Design the removable front half of a wall-mounted box for 400 V motor control gear. It rests on the base's flange, which is 145 × 195 mm outside with 30.5 mm corners and 1 mm thick. Take the flange's top face and centre as datum. The contents stand up to 48 mm above it, within x ±65 and y ±75. A reset unit snaps into a flat 1 mm wall whose outer face is at 76.5 mm; its body there is 25.3 × 29.3 mm with 3.2 mm corners, centred at x 33, y −42, under a 30 × 36 mm flange. A fixing lug, 19 mm wide and 12 mm high, is welded to each end wall at y ±95, with its foot 1 mm above datum. An M5 screw through each lug holds the cover and earths it to the base. The walls must not burn, a 1 mm wire must not get in at the joint, and 20 W of heat must get out through the box. We need 20,000 a year.

Fire rules out plastic, and at 20,000 a year one deep draw costs less than welding and dressing four corners on every piece. I use 1 mm DC01, painted after the lugs are on, with the screws' seats on the lugs masked: the cover is earthed through that bare metal. The thickness also suits the snap-in reset unit, and sheet without lining passes the heat.

Drawing sets the form: 28 mm corner radii and a 12 mm radius round the top. The body is 140 × 190 mm, which puts the end walls where the lugs need them.

At the bottom the wall steps out to a 150 × 200 mm rim. The step's 1.5 mm radii are too tight to draw 1 mm sheet over, so a second stroke sets them after the draw. The step rests on the base's flange, and the rim hangs 6.5 mm below the flange's top face with 1.5 mm of room all round. A wire therefore meets a closed step, and the cover finds its place without a close fit.

The reset opening is 25.6 × 29.6 mm, 0.3 mm over the unit's body. It is pierced after drawing, so that the draw cannot stretch it, and lies wholly in the flat top.

The model, in FreeCAD:

```python
"""Cover. z = 0 is the wall behind the box, 77.5 mm below the datum (the flange's top face)."""

import FreeCAD as App
import Part
from FreeCAD import Vector

SHEET = 1
COVER_W, COVER_L, COVER_R, COVER_TOP, COVER_EDGE = 140, 190, 28, 154, 12
RIM_TOP, RIM_H, RIM_OUT, RIM_R = 78.5, 7.5, 5, 1.5
RESET_X = 33
RESET_Y = -42
BEZEL_WALL = 1.2
BUTTON_W = 22.5
BUTTON_L = 26.5
BUTTON_R = 2
WELL_W, WELL_L = BUTTON_W + 0.4 + 2 * BEZEL_WALL, BUTTON_L + 0.4 + 2 * BEZEL_WALL
CUTOUT = (WELL_W + 0.3, WELL_L + 0.3, BUTTON_R + BEZEL_WALL)


def slab(w, l, r, z0, z1, x=0, y=0):
    """A box centred on (x, y), its upright edges rounded to r."""
    box = Part.makeBox(w, l, z1 - z0, Vector(x - w / 2, y - l / 2, z0))
    upright = [e for e in box.Edges if abs(e.CenterOfMass.z - (z0 + z1) / 2) < 1e-4]
    return box.makeFillet(r, upright)


def edges_at(shape, z):
    """The edges that lie at height z."""
    return [e for e in shape.Edges if all(abs(v.Z - z) < 1e-4 for v in e.Vertexes)]


def cover_form(inset):
    """The cover filled solid: its outside at inset 0, its inside at inset SHEET."""
    w, l, r, step = COVER_W - 2 * inset, COVER_L - 2 * inset, COVER_R - inset, RIM_TOP - inset
    top = COVER_TOP - inset

    rim = slab(w + 2 * RIM_OUT, l + 2 * RIM_OUT, r + RIM_OUT, RIM_TOP - RIM_H, step)
    rim = rim.makeFillet(RIM_R + SHEET - inset, edges_at(rim, step))
    body = slab(w, l, r, step, top)
    body = body.makeFillet(COVER_EDGE - inset, edges_at(body, top))
    form = rim.fuse(body)

    # the foot of the wall, where it meets the rim
    foot = [
        e for e in edges_at(form, step)
        if all(abs(v.X) < w / 2 + 0.01 and abs(v.Y) < l / 2 + 0.01 for v in e.Vertexes)
    ]
    return form.makeFillet(RIM_R + inset, foot)


cover = cover_form(0).cut(cover_form(SHEET))
cover = cover.cut(slab(*CUTOUT, COVER_TOP - SHEET, COVER_TOP, RESET_X, RESET_Y))

result = cover
Part.show(result)
```
